Datum: the outer face of the yoke that the rod drives.
- The rod links an air piston to a yoke outside the cylinder of a gripper.
- Yoke: 7.5 mm thick, with a 6 mm hole. This joint is never undone.
- Between them the rod slides 10 mm through a 6 mm bronze bush and a rubber lip seal, in oil mist and fine chips.
- Piston: front face at 48 mm, with a 6 mm pilot 3 deep, then an M4 thread to 12.1 deep. It comes off for service.
- The rod is pushed in through the seal, piston end first.
- Forces: 161 N pushing, 138 N pulling, and up to 3.8 N m of bending from the yoke.
- 1,000 a year.

A rod that wipes a seal in dirty air needs a hard, rustproof surface, so it is stainless 420, bought tempered, then turned and ground. The worst bending gives 3,800 / 20.8 = 183 MPa in the 5.96 mm running length.

For the permanent joint, the first 7.5 mm is ground to 6.03 and pressed into the yoke. Seat, running length and taper are ground in one holding, so they share an axis.

The shoulder stands at 51 mm, on the floor of the piston's pilot. It takes the push, and the M4 stud only the pull. A 3 mm relief behind the shoulder lets the thread run out; 138 N there is 20 MPa.

The last millimetre before the shoulder tapers at 20 degrees to 5.2 mm. That leads the rod through the seal without cutting its lip, and still leaves nearly 2 mm of full diameter in the pilot.

The part in CadQuery (millimetres):

```python
"""Piston rod."""

from math import radians, tan
import cadquery as cq

PLAY = 0.04
TIGHT = 0.03
CORNER = 0.5
LENGTH = 70
END = LENGTH / 2
STROKE = 10  # of each jaw, from buffer to buffer
ROD_D = 6
COVER_LENGTH = 28
BUFFER_THICK = 3
BUFFER_SEAT_DEPTH = 1.5
PISTON_GAP = BUFFER_THICK - BUFFER_SEAT_DEPTH
PISTON_THREAD_D, PISTON_PILOT_DEPTH = 4, 3
TAPER_ANGLE, TAPER_LENGTH = 20, 1  # leads the rod through its seal
TAPER_END_D = ROD_D - PLAY - 2 * TAPER_LENGTH * tan(radians(TAPER_ANGLE))
STUD_LENGTH, RELIEF_D, RELIEF_WIDTH = 8, 3, 1.6
PISTON_Y = -END + COVER_LENGTH + PISTON_GAP + STROKE
YOKE_THICK = 7.5
YOKE_GAP = 1
YOKE_Y = -END - YOKE_GAP - YOKE_THICK
ROD_SHOULDER = PISTON_Y + PISTON_PILOT_DEPTH - YOKE_Y
TAPER_AT = ROD_SHOULDER - TAPER_LENGTH


rod = (
    cq.Workplane("XZ")
    .polyline([
        (0, 0),
        ((ROD_D + TIGHT) / 2, 0),
        ((ROD_D + TIGHT) / 2, YOKE_THICK),
        ((ROD_D - PLAY) / 2, YOKE_THICK),
        ((ROD_D - PLAY) / 2, TAPER_AT),
        (TAPER_END_D / 2, ROD_SHOULDER),
        (RELIEF_D / 2, ROD_SHOULDER),
        (RELIEF_D / 2, ROD_SHOULDER + RELIEF_WIDTH),
        (PISTON_THREAD_D / 2, ROD_SHOULDER + RELIEF_WIDTH),
        (PISTON_THREAD_D / 2, ROD_SHOULDER + STUD_LENGTH),
        (0, ROD_SHOULDER + STUD_LENGTH),
    ])
    .close()
    .revolve(360, (0, 0, 0), (0, 1, 0))
    .faces("<Z or >Z").edges().chamfer(CORNER)
)

result = rod
```
